This rod links the motor-driven carriage of a syringe pump to the plunger's head. Take the head's flat rear face as zero and measure down, away from the head.
- Head: soft plastic, 6 mm across, with an M3 thread 8 mm deep. The rod must seat flat on it.
- Syringe barrel: bore 6.5 mm. The rod moves inside it without touching.
- Carriage: a 5.1 mm hole from 37.5 to 61.5 mm.
- A user's M4 thumb screw enters the carriage from the front, at right angles to the rod, with its axis at 49.5 mm. It must lock the rod both ways. Once it is undone, the rod must slide out of the hole, even after many tightenings.
- The drive can push or pull with 130 N.
- Diluted bleach may seep past the plunger's seal.
- Quantity: 400 a year.

Stainless 316 stands brief contact with diluted bleach, and it comes as ground bar. Bleach that dries on it can pit it, so the rod must be rinsed with water when any has seeped past the seal. The 5 mm bar keeps its ground surface, slides in the 5.1 mm hole and clears the barrel by 0.75 mm all round. Only the upper end and the neck are turned.

The neck is 4 mm across and 4.4 mm long, centred at 49.5 mm. The M4 screw presses on its floor, and the neck's shoulders stop the rod from slipping either way. Marks from the screw lie 0.5 mm below the rod's surface, so they don't jam it in the carriage.

At the upper end a 7 mm stub carries the M3 thread. Its last millimetre is relieved to 2.3 mm, so no unfinished thread keeps the 5 mm shoulder off the plastic head. When pushing, the shoulder takes the load. When pulling, the relief is the weakest section: 130 / 4.15 = 31 MPa, well within the steel's strength.

The body is 57 mm long and ends inside the carriage.

CAD program (build123d, mm):

```python
"""Plunger rod, drawn upside down: Z = 0 is the head's rear face, and Z grows away from the head."""

from build123d import *

BASE = (Align.CENTER, Align.CENTER, Align.MIN)
CUT = Mode.SUBTRACT
ROD_D = 5
ROD_L = 57
STUB_L, STUB_RELIEF, ROD_NECK = 7, 2.3, (4, 47.3, 51.7)  # the thumb screw enters the neck


def rod(d, z0, z1, mode=Mode.ADD):
    with Locations((0, 0, z0)):
        Cylinder(d / 2, z1 - z0, align=BASE, mode=mode)


with BuildPart() as plunger:
    rod(3, -STUB_L, -1)  # M3
    chamfer(plunger.edges().sort_by(Axis.Z)[0], 0.4)
    rod(STUB_RELIEF, -1, 0)
    rod(ROD_D, 0, ROD_L)
    rod(ROD_D, *ROD_NECK[1:], CUT)
    rod(*ROD_NECK)

result = plunger.part
```
